Two of these links work side by side in a lever clamp and hold the lever's fulcrum down while an air piston lifts its tail. Each joins two greased 7.95 mm pins, 35 mm apart, and lies flat against 22 mm wide steel parts at both ends. A link carries up to 2.7 kN of pure tension, applied and released on every clamping cycle, and rocks through about 32° on its lower pin. A bar lies 10.5 mm below that pin's axis and must never be touched. Coolant and chips are always present. The clamps need 4,000 links a year.

Pure tension between two pins needs only a flat strip with round ends. I laser cut it from 3 mm C45 plate, 16 mm wide and 51 mm long overall. The 8 mm round ends clear the bar below by 2.5 mm.

The eye governs. Beside the 8 mm hole, two 4 mm walls give 24 mm², so the average stress is 2,694/24 = 112 MPa. The peak at the edge of the hole is several times that and returns on every cycle, so the plate is tempered to 30 HRC; fatigue is still to be proved by test. A laser-cut hole is too rough for a running pin, so the eyes are drilled and, after tempering, ground to size. Nickel plating keeps off rust, and 0.3 mm chamfers let the pins in.

The part in FreeCAD (millimetres):

```python
"""Link 63."""

import FreeCAD as App
import Part
from FreeCAD import Vector

BORES = (25, 32, 40, 50, 63)
SIZES = dict(
    # Lever
    pin_d=(5, 6, 6, 8, 8),
    link_length=(17, 24, 25, 31, 35),
    link_width=(12, 11, 11, 14, 16),
    link_thickness=(2.5, 2.5, 2.5, 3, 3),
)
LEAD = 0.3


def clamp_sizes(bore):
    """One column of SIZES."""
    return {name: row[BORES.index(bore)] for name, row in SIZES.items()}


def rims(part, d):
    """The round edges of diameter d."""
    return [e for e in part.Edges
            if isinstance(e.Curve, Part.Circle) and abs(2 * e.Curve.Radius - d) < 0.001]


def make_link(bore):
    """Drawn lying flat: the lower pin's axis is the z axis, and +x points up to the other pin.

    Tempered to 30 HRC (950 MPa), it bears 500 MPa pulsating. The greased eyes of the largest peak at 300 MPa at the rated 0.7 MPa of air,
    410 at the highest, 1 MPa, which puts 2.7 kN on each link."""
    s = clamp_sizes(bore)
    length, thickness, pin_d = s["link_length"], s["link_thickness"], s["pin_d"]
    r = s["link_width"] / 2
    outline = Part.Wire([
        Part.LineSegment(Vector(0, -r, 0), Vector(length, -r, 0)).toShape(),
        Part.Arc(Vector(length, -r, 0), Vector(length + r, 0, 0), Vector(length, r, 0)).toShape(),
        Part.LineSegment(Vector(length, r, 0), Vector(0, r, 0)).toShape(),
        Part.Arc(Vector(0, r, 0), Vector(-r, 0, 0), Vector(0, -r, 0)).toShape(),
    ])
    link = Part.Face(outline).extrude(Vector(0, 0, thickness))
    for x in (0, length):
        link = link.cut(Part.makeCylinder(pin_d / 2, thickness + 2, Vector(x, 0, -1)))
    return link.makeChamfer(LEAD, rims(link, pin_d))


result = make_link(63)
Part.show(result)
```
